- Forms the left wall of a driverless pallet truck's welded body; 150 a year, indoors. It carries a roof and light hoop, but not the battery.
- Datum: y from the nose, z from the floor. Deck (top z 345), top plate (z 1,884 to 1,896) and rear bulkhead (y 602 to 610) end against it.
- A battery tray rolls out through it: y 361 to 571, z 381 to 1,181.
- A door lies flat on its outside, held by M6 screws at y 342 and 592, z 190, 760 and 1,330. The door's hook, 118 wide, rests at y 466, z 1,295.
- A plastic cover takes M6 screws at y 298, z 500, 1,105 and 1,710. Its top passes y 0, z 1,688 and rises rearward at 28°.
- Isolator switch: body 80 x 50 at y 466, z 1,450; M5 screws 55 either side.
- A 40 mm bar slides in sideways at y 540, z 174.
- In front of it, two nuts for a hatch, 11 across, reach 4 mm into its plane from the outside, at y 306, z 175 and 260.

The frame is mostly openings in a flat wall, so I laser-cut it from 8 mm S355 and weld it in. At 8 mm it takes the M6 and M5 threads directly, and nobody needs to reach behind for nuts.

The battery opening is 226 wide, 8 more than the tray on each side, and runs from z 340 to 1,270. The door's hook gets a slot of 120 x 40 above it, with its lower edge at z 1,295; 25 mm of plate remains between the two. The isolator's window is 82 x 52.

The sliding bar lies close to the lower edge at z 155, so its passage is an open notch, 46 wide, with 3 mm free round the bar. The upper front corner is cut at 28° to stay 16 mm below the cover's top, measured upright. The lower front corner is cut back to y 318 up to z 300, which leaves 6.5 mm beside the hatch's nuts. Behind the battery opening a strip 31 mm wide remains, which the bulkhead backs up.

The part in OpenSCAD (millimetres):

```openscad
// Left side frame.

$fn = 96;

SHEET = 2;
STRIP = 4;
PLATE = 8;
HALF = 430;
LENGTH = 610;
HEIGHT = 1900;
TOP_SLOPE = 28;
SLOT_HIGH = 155;
INNER = HALF - STRIP;
DECK_Z = 345;
ROOF_UNDER = HEIGHT - STRIP;
FRAME_Y = 280;
// the battery's way in
BAY_Y = 466;
BAY_DEPTH = 226;
BAY_TOP = 1270;
// each door hangs in a slot over it
DOOR_HOOK_Z = 1295;
DOOR_HOOK_SLOT = [120, 40];
ISOLATOR_Z = 1450;
COVER_REAR = 318;
CASTOR_H = 140;
CASTOR_SHIMS = 2;  // one comes out for each 2 mm that the drive tyre wears
CASTOR_ARM_H = 60;
LINK_Y = 540;
LINK_Z = CASTOR_H + CASTOR_SHIMS * SHEET + CASTOR_ARM_H / 2;
LINK_WAY_D = 46;

DOOR_SCREW_D = 6;
COVER_SCREW_D = 6;
ISOLATOR_SCREW_D = 5;

top = ROOF_UNDER - 6;

module rounded(size, radius) {
    offset(r = radius)
        square([size[0] - 2 * radius, size[1] - 2 * radius], center = true);
}

module outline() {
    polygon([
        [COVER_REAR, SLOT_HIGH],
        [LENGTH, SLOT_HIGH],
        [LENGTH, top],
        [410, top],
        [FRAME_Y, top - 130 * tan(TOP_SLOPE)],
        [FRAME_Y, 300],
        [COVER_REAR, 300]
    ]);
}

module openings() {
    translate([BAY_Y, (DECK_Z - 5 + BAY_TOP) / 2])
        rounded([BAY_DEPTH, BAY_TOP - DECK_Z + 5], 4);

    translate([BAY_Y, DOOR_HOOK_Z + DOOR_HOOK_SLOT[1] / 2])
        rounded(DOOR_HOOK_SLOT, 1);

    // the link bar slides in here
    hull()
        for (z = [LINK_Z - LINK_WAY_D, LINK_Z])
            translate([LINK_Y, z])
                circle(d = LINK_WAY_D);

    translate([BAY_Y, ISOLATOR_Z])
        rounded([82, 52], 5);
}

module screw_holes() {
    for (y = [342, 592], z = [190, 760, 1330])
        translate([y, z])
            circle(d = DOOR_SCREW_D);

    for (z = [500, 1105, 1710])
        translate([298, z])
            circle(d = COVER_SCREW_D);

    for (s = [1, -1])
        translate([BAY_Y + s * 55, ISOLATOR_Z])
            circle(d = ISOLATOR_SCREW_D);
}

translate([-INNER, 0, 0])
    rotate([90, 0, 90])
        linear_extrude(height = PLATE)
            difference() {
                outline();
                openings();
                screw_holes();
            }
```
